- In a robot's wrist joint, this part separates the greased gear from the motor and carries the motor shaft's front bearing.
- Datum: the gear's end face, on the joint's axis; plus is toward the motor.
- Housing: 70 H7 bore, shared with the gear, ending in a shoulder at +2.5. Beyond it the bore is 52.1 mm.
- Gear: eight M3 screws on a 64 mm circle clamp gear and flange to the shoulder. Its thin flexing diaphragm reaches from an opening 33.8 mm across out to 27.5 mm radius; an O-ring lies outside that.
- Gear's rotating cam: top at -4.
- Shaft: 17 mm from -4 to +7, then 18.9 mm. Bearing 6803 (17 x 26 x 5), foot at +2, located both ways. Lip seal 17 x 23 x 3, foot at -2.
- Stator: from +5, 34 mm bore; from +9, 32 mm. Shaft collar, 21 mm across: from +10. Rotor, 31 mm across: from +11.5.
- Load: 30 N bearing preload; 43 Nm passes through the clamped rim in a stop.
- 9,000 a year.

Bearing and gear must share one axis, or the gear's cam runs out. The rim is therefore turned to fit the same 70 mm bore as the gear, with 0.005 mm least play on the radius. Rim, seal seat and bearing seat are all round, so the piece is turned from hollow 6061 bar and drilled.

The rim is 2.5 mm thick, which fills the space to the shoulder, and has eight 3.4 mm holes. On the gear's side the web is relieved by 1 mm out to 27.7 mm radius, so the diaphragm can flex and the O-ring still has a flat face.

The hub is 31 mm across and ends at +10.2, inside the stator. A 1 mm lip separates the seal from the bearing. A groove takes a spiral ring without lugs, which holds the bearing against the lip and stays clear of the shaft.

CAD program (CadQuery, mm):

```python
"""Small seal flange. The gear's end face, the brief's datum, lies at z = -20; the motor is above."""

from math import hypot
import cadquery as cq

CLEARANCE = {2.5: 2.9, 3: 3.4, 4: 4.5, 5: 5.5, 6: 6.6, 8: 8.5}
LEAD_IN = 0.4
CENTRE = 0.005
SEAL_DROP = 2
DIAPHRAGM_RELIEF = 1

bolt = 3
gear_r, seat, gear_bolt_r, gear_bolts, race_r = 35, -20, 32, 8, 27.5
step, seal_r, seal_w = 2.5, 11.5, 3
stator_r = 26
bearing_r, bearing_w, ring_r = 13, 5, 9.95
retainer_r, retainer_t = 13.6, 1.2

shoulder = seat + step
seal_z = seat - SEAL_DROP
front_bearing = seal_z + seal_w + 1
retainer_z = front_bearing + bearing_w
bearing_hub = bearing_r + 2.5
pilot_r = stator_r - 1


def broken(corners):
    """A lathe profile of (r, z) points; a third number breaks that corner by so much."""
    points = []
    for k, (r, z, *edge) in enumerate(corners):
        if not edge:
            points.append((r, z))
            continue
        for other in (corners[k - 1], corners[(k + 1) % len(corners)]):
            share = edge[0] / hypot(other[0] - r, other[1] - z)
            points.append((r + (other[0] - r) * share, z + (other[1] - z) * share))
    return points


rim, web, hub, ring_top = gear_r - CENTRE, shoulder + DIAPHRAGM_RELIEF, bearing_hub, retainer_z + retainer_t
ring_groove = [(bearing_r, ring_top), (retainer_r, ring_top), (retainer_r, retainer_z - 0.1), (bearing_r, retainer_z - 0.1)]  # DIN 472
seal_flange_profile = [
    (seal_r, seal_z, LEAD_IN), (hub, seal_z, LEAD_IN), (hub, seat), (rim, seat, 0.2), (rim, shoulder, 0.6),
    (pilot_r, shoulder), (pilot_r, web, LEAD_IN), (hub, web), (hub, ring_top + 2, LEAD_IN), (bearing_r, ring_top + 2, LEAD_IN),
    *ring_groove, (bearing_r, front_bearing), (ring_r + 0.6, front_bearing),
    (ring_r + 0.6, seal_z + seal_w), (seal_r, seal_z + seal_w)]

flange = (
    cq.Workplane("XZ")
    .polyline(broken(seal_flange_profile))
    .close()
    .revolve(360, (0, 0, 0), (0, 1, 0))
)

# Here the flange stands clear of the flexible spline's diaphragm.
diaphragm_relief = (
    cq.Workplane("XY", origin=(0, 0, seat))
    .circle(race_r + 0.2)
    .circle(bearing_hub)
    .extrude(DIAPHRAGM_RELIEF)
)

gear_holes = (
    cq.Workplane("XY", origin=(0, 0, shoulder))
    .polarArray(gear_bolt_r, 180 / gear_bolts, 360, gear_bolts)
    .circle(CLEARANCE[bolt] / 2)
    .extrude(-step)
)

result = flange.cut(diaphragm_relief).cut(gear_holes)
```
